Cables leave a buoy's hull through the deck and continue up a leaning tower leg. This part is the hull's half of that passage. It starts at an opening in the 4 mm deck and rises upright; 155 mm above the deck it must meet the line of the tower's conduit, a 32 mm tube that leans 31 degrees inward and begins 124 mm further along that line. A hose of 32 mm bore and 72 mm length joins the two, and has to wait wholly on this part while the tower is lowered. A rigid plug 19 mm thick and 38 mm long must pass through, and seas wash the deck. Once the cables are in, a slit rubber grommet made for a 26 mm bore plugs this part's mouth round them. We use 40 a year.

The waiting hose sets the length. After the bend there must be more than 72 mm of straight tube; the slanted leg is 112 mm from the knee, of which 90 mm is straight. That also leaves 12 mm to the tower's tube, so the hose grips 30 mm on each side.

The tube is 32 by 3 mm, matching hose and conduit, in S235 so that it welds straight to the deck. It is bent once by 31 degrees at a radius of 80 mm. In that bend the 38 mm plug needs about 21 mm of the 26 mm bore.

The foot runs through the deck and ends about 9 mm below the plate, which gives the weld a full wall to join. The mouth ends about 245 mm above the deck, out of the water that runs across it. A sea that breaks higher is kept out by the clamped hose and the grommet.

CAD program (build123d, mm):

```python
"""Conduit stub, drawn from its foot, which lies 13 mm below the deck's upper face; it leans toward -x, the tower's middle.

knee_z and stub_foot count from the deck's outer edge, which lies 28 mm lower than the deck's upper face at the stub.
"""

import math
from build123d import *

def sin(angle):
    return math.sin(math.radians(angle))


def cos(angle):
    return math.cos(math.radians(angle))


def tan(angle):
    return math.tan(math.radians(angle))


lean, ridge_top, tower_top = 31, 405, 1520
conduit_d, conduit_wall, conduit_inset, conduit_bend = 32, 3, 57, 80
stub_r, stub_foot, stub_slant = 1142, 15, 112
CUT = Mode.SUBTRACT
knee_z = tower_top - (stub_r + conduit_inset / cos(lean) - ridge_top) / tan(lean)
leg_way = Vector(-sin(lean), 0, cos(lean))


def ring_section(d, wall):
    with BuildSketch(mode=Mode.PRIVATE) as section:
        Circle(d / 2)
        Circle(d / 2 - wall, mode=CUT)
    return section.sketch


def bent(section, radius, *points):
    """Stock that starts along +z and follows the points with bends of one radius."""
    with BuildLine(mode=Mode.PRIVATE) as path:
        FilletPolyline(*points, radius=radius)
    sweep(Pos(*points[0]) * section, path.wire())


with BuildPart() as stub:
    knee = Vector(0, 0, knee_z - stub_foot)
    bent(ring_section(conduit_d, conduit_wall), conduit_bend, (0, 0, 0), knee, knee + leg_way * stub_slant)

result = stub.part
```
